The control box of a welding positioner, 254 mm square outside, needs a door that keeps out grinding dust. 60 a year.

Positions are from the middle of the box, and depths from its open rim.
- Seal: foam, 4 mm thick, on the rim, to be squeezed to 2.7 mm.
- Two clips hook over the top edge. They hold the door's outer face 4.2 mm in front of the rim and leave 4 mm above the box's side.
- Hinge below: 225 mm long. The upper face of its leaf lies 130.5 mm under the middle and reaches from 8.7 mm behind the rim to 2.3 mm in front.
- Emergency stop, 22 mm standard mounting, at 49 mm right and 83 mm up, seen from inside.
- M5 earth stud at 90 mm right and 90 mm down, seen from inside.

The door lets down through 131 degrees and gets knocked.

The clips settle the sheet: 4.2 mm to the outer face less 2.7 mm of squeezed foam leaves 1.5 mm. Flat sheet that thin would bow between two clips, so all four sides are bent in to make a shallow tray. DC01, laser cut and bent; the corners are then welded shut.

- **Size:** 261 mm square. The bottom side then lies exactly on the hinge leaf at 130.5 mm, the top stands 3.5 mm above the box, under the clips' 4 mm, and there is 2 mm of air all round the box.
- **Sides:** 13 mm deep. They reach 8.8 mm behind the rim, which shields the seal from dust and spatter and gives the hinge leaf almost its full width to be welded on.
- **Holes:** 22.5 mm for the stop button and 5 mm for the earth stud, which is pressed in.

The part in CadQuery (millimetres):

```python
"""Door, as seen from inside: x to the right, y up. z = 0 is its outer face, 4.2 mm in front of the box's rim, and z runs toward the box.
STOP_AT and DOOR_EARTH_AT are as seen from outside; DOOR_HOLES turns them round."""

import cadquery as cq

BOX_T = 1.5
BOX_R = 1.5
DOOR_W = 261
DOOR_LIP = 13
STOP_AT = (-49, 83)
STOP_HOLE_D = 22.5
EARTH_STUD_D = 5
DOOR_EARTH_AT = (-90, -90)


def bent_strip(width, depth, thickness, radius, plane="XZ"):
    """The section of bent sheet: a floor with a side bent up at each end."""
    outer, zone = width / 2, thickness + radius
    inner, flat = outer - thickness, outer - zone
    return (
        cq.Workplane(plane)
        .moveTo(-outer, depth)
        .lineTo(-outer, zone)
        .tangentArcPoint((-flat, 0), relative=False)
        .lineTo(flat, 0)
        .tangentArcPoint((outer, zone), relative=False)
        .lineTo(outer, depth)
        .lineTo(inner, depth)
        .lineTo(inner, zone)
        .tangentArcPoint((flat, thickness), relative=False)
        .lineTo(-flat, thickness)
        .tangentArcPoint((-inner, zone), relative=False)
        .lineTo(-inner, depth)
        .close()
    )


CORNER_GAP = 0.2


def tray(width, depth):
    """A square of sheet with four sides bent up."""
    # The corners are welded shut before painting; the beads aren't drawn
    half, zone = (width - BOX_T) / 2, BOX_T + BOX_R
    pan, crossing = (
        bent_strip(width, depth, BOX_T, BOX_R, plane).extrude(width / 2 - zone, both=True)
        for plane in ("XZ", "YZ")
    )
    sides = (
        cq.Workplane("XY")
        .workplane(offset=zone + BOX_T)
        .polarArray(half, 0, 360, 4)
        .rect(BOX_T, width - 2 * (BOX_T + CORNER_GAP))
        .extrude(depth - zone - BOX_T)
    )
    return pan.union(crossing).union(sides)


DOOR_HOLES = (((-STOP_AT[0], STOP_AT[1]), STOP_HOLE_D), ((-DOOR_EARTH_AT[0], DOOR_EARTH_AT[1]), EARTH_STUD_D))

door = tray(DOOR_W, DOOR_LIP)
for place, d in DOOR_HOLES:
    door = door.cut(cq.Workplane("XY").moveTo(*place).circle(d / 2).extrude(DOOR_LIP, both=True))

result = door
```
